The steel guide tube of an outdoor push rod, 50 mm outside with a 4 mm wall, needs a fixed seat for an M6 grease nipple whose thread is 5.5 mm long. Grease must pass through a 10 mm hole in the tube's wall, which points 28° above the horizontal, and a nut slides close to the bore, so nothing may stand out inside. A rail runs alongside, its near face 46 mm sideways from the tube's axis, and the nipple adds 10.5 mm above its seat. The joint must hold grease-gun pressure and keep out water. Yearly need: 400.

The 4 mm wall is too thin for the nipple's 5.5 mm thread, so a turned boss supplies the depth. It is S235, which welds readily, and is welded on all round.

A pilot of 9.8 mm drops into the tube's hole and places the boss for welding. It is 3 mm long, so it ends 1 mm short of the bore. The flat foot is 18 across; on the round tube it leaves 1.7 mm open at its sides, which the weld fills. From there the boss narrows to 14 within 3 mm.

At 10 mm high, the nipple's tip ends 45.5 mm from the tube's axis, or 40 mm sideways at 28°. That misses the rail, though a straight coupler has no room. The M6 thread runs 9.5 deep into a 3 mm grease way.

The model, in OpenSCAD:

```openscad
// Grease boss. z points outward along the hole in the tube's wall; z = 0 is the flat foot, 25 from the tube's axis.

$fn = 96;

COARSE = 1;  // M6's pitch
BOSS_D = 14;
BOSS_H = 10;
BOSS_PILOT = 10;
BOSS_PILOT_L = 3;
BOSS_FOOT = 18;  // it flares into its weld
BOSS_FLARE = 3;
NIPPLE = 6;  // M6, DIN 71412 A; the rail stands 6 before it, so it takes a slotted coupler that slides on from above
NIPPLE_TAP = 9.5;
GREASE_WAY = 3;

pilot_r = (BOSS_PILOT - 0.2) / 2;
tap_z = BOSS_H - NIPPLE_TAP;

module boss() {
    rotate_extrude()
        polygon([
            // pilot
            [GREASE_WAY / 2, -BOSS_PILOT_L],
            [pilot_r - 0.3, -BOSS_PILOT_L],
            [pilot_r, -BOSS_PILOT_L + 0.3],
            [pilot_r, 0],
            // foot and flare
            [BOSS_FOOT / 2, 0],
            [BOSS_FOOT / 2, 0.5],
            [BOSS_D / 2, BOSS_FLARE],
            // top
            [BOSS_D / 2, BOSS_H - 1],
            [BOSS_D / 2 - 1, BOSS_H],
            // nipple's thread, down to the grease way
            [NIPPLE / 2 + 0.3, BOSS_H],
            [NIPPLE / 2, BOSS_H - 0.3],
            [NIPPLE / 2, tap_z],
            [(NIPPLE - COARSE) / 2, tap_z],
            [GREASE_WAY / 2, tap_z - 0.6]
        ]);
}

boss();
```
